- Keeps screws and dust off the guides of a moving table, while the table's saddle runs beneath it and round both edges.
- Datum: the tops of its two supports, z = 0; x across and y along, from the middle.
- Supports: bars 138 mm wide and 16 mm deep, centred at x = 0 and y = ±338, with screw holes for M4 at x = ±30.
- Saddle: flat top at z = −8.8, with screw heads up to z = −4.8 inside x = ±65; uprights rise outside x = ±78.
- Table: underside at z = 5.2. At each end of its travel it passes over the screws in the support there.
- It must come out lengthwise with the table in place.
- Nothing can support it between the end bars. It carries only its own weight and stray screws.
- 300 wanted each year.

The problem is a 676 mm span in a slot 14 mm high at its edges and only 10 mm over the screw heads. A shallow channel solves it: 1.9 mm steel, laser cut, with a lip bent down along each long edge, then powder coated. The cut edges are broken 0.2 to 0.5 mm by brush before bending, since the cover is pulled out by hand; the break is not drawn.

A flat sheet of this thickness would sag about 3.4 mm under its own weight. With lips 9 mm high overall the sag is about 0.5 mm, taking the ends as simply supported. The lips end 1.7 mm above the saddle, so they stay clear.

Over the lips it is 151.4 mm wide, which leaves 2.3 mm to each upright. The table passes 3.3 mm above it. The four screws need button heads: these are 2.2 mm high and leave 1.1 mm under the table, while cap heads, 4 mm high, would be struck.

The section is the same from end to end and nothing hangs below the lips. After four screws are out, the cover slides away under the table. At 720 mm long it runs past both supports.

CAD program (build123d, mm):

```python
"""Y cover. Here its length runs along x, and z = 0 is its top face, 1.9 above the tops of the supports."""

import math
from build123d import *

def both(half, middle=0):
    return (middle - half, middle + half)


def grid(across, along):
    return [(a, b) for a in across for b in along]


COVER_T = 1.21
AXIS_COVER_T = 1.9
BEND_R = 1.6
COVER_B = BEND_R + COVER_T
CLEAR = {3: 3.4, 4: 4.5, 5: 5.5, 6: 6.6, 8: 9.0, 10: 11.0}
BED_L = 660
COVER_W = 150
COVER_LIP = 9
COVER_PROUD = AXIS_COVER_T - COVER_T  # how far each lip's outer face lies beyond COVER_W / 2
CROSS_T = 16
BASE_Y = 371
Y_COVER_L, SPACER_SCREWS = 720, both(30)
WAYS = {"+x": (1, 0, 0), "-x": (-1, 0, 0), "+y": (0, 1, 0), "-y": (0, -1, 0), "+z": (0, 0, 1), "-z": (0, 0, -1)}
ADD, CUT = Mode.ADD, Mode.SUBTRACT
ORIGIN = [(0, 0)]


def on(way, level, points=ORIGIN):
    """Places on the face at that level which looks that way; a point gives the other two coordinates, in the order x, y, z."""
    k = "xyz".index(way[1])
    return [Plane((*p[:k], level, *p[k:]), x_dir=(0, 1, 0) if k == 0 else (1, 0, 0), z_dir=WAYS[way]).location for p in points]


def block(x, y, z, mode=ADD):
    with Locations((sum(x) / 2, sum(y) / 2, sum(z) / 2)):
        Box(abs(x[1] - x[0]), abs(y[1] - y[0]), abs(z[1] - z[0]), mode=mode)


def drill(places, d, depth):
    with Locations(*places):
        Cylinder(d / 2, depth, align=(Align.CENTER, Align.CENTER, Align.MAX), mode=CUT)


def setback(t, angle):
    return (BEND_R + t) * math.tan(math.radians(angle / 2))


def flange(corner, run, rise, span, height, t, angle=90):
    """A bend and its flange. The sheet's outer face runs toward the sharp corner, and the flange rises from it by height; span lies along the bend."""
    back, outer = setback(t, angle), BEND_R + t
    centre, turn = Vector(-back, outer), math.radians(angle)
    ahead, outward = Vector(math.cos(turn), math.sin(turn)), Vector(math.sin(turn), -math.cos(turn))
    along = Vector(WAYS[run]).cross(Vector(WAYS[rise]))
    start = min(v * sum(along) for v in span)
    with BuildSketch(Plane(Vector(corner) + along * start, x_dir=WAYS[run], z_dir=along)) as section:
        with BuildLine():
            CenterArc(centre, outer, -90, angle)
            CenterArc(centre, BEND_R, -90, angle)
            Line((-back, 0), (-back, t))
            Polyline(centre + outward * outer, ahead * height, ahead * height - outward * t, centre + outward * BEND_R)
        make_face()
    extrude(section.sketch, abs(span[1] - span[0]), dir=along)


CROSS_Y = both((BED_L + CROSS_T) / 2, BASE_Y)
length = Y_COVER_L
screws = grid([y - BASE_Y for y in CROSS_Y], SPACER_SCREWS)
m = 4
play = 0

with BuildPart() as cover:
    half = COVER_W / 2 + play
    block(both(length / 2), both(half - COVER_B), (-AXIS_COVER_T, 0))
    for run, y in zip(("-y", "+y"), both(half + COVER_PROUD)):
        flange((0, y, 0), run, "-z", both(length / 2), COVER_LIP, AXIS_COVER_T)
    drill(on("+z", 0, screws), CLEAR[m], AXIS_COVER_T)

result = cover.part
```
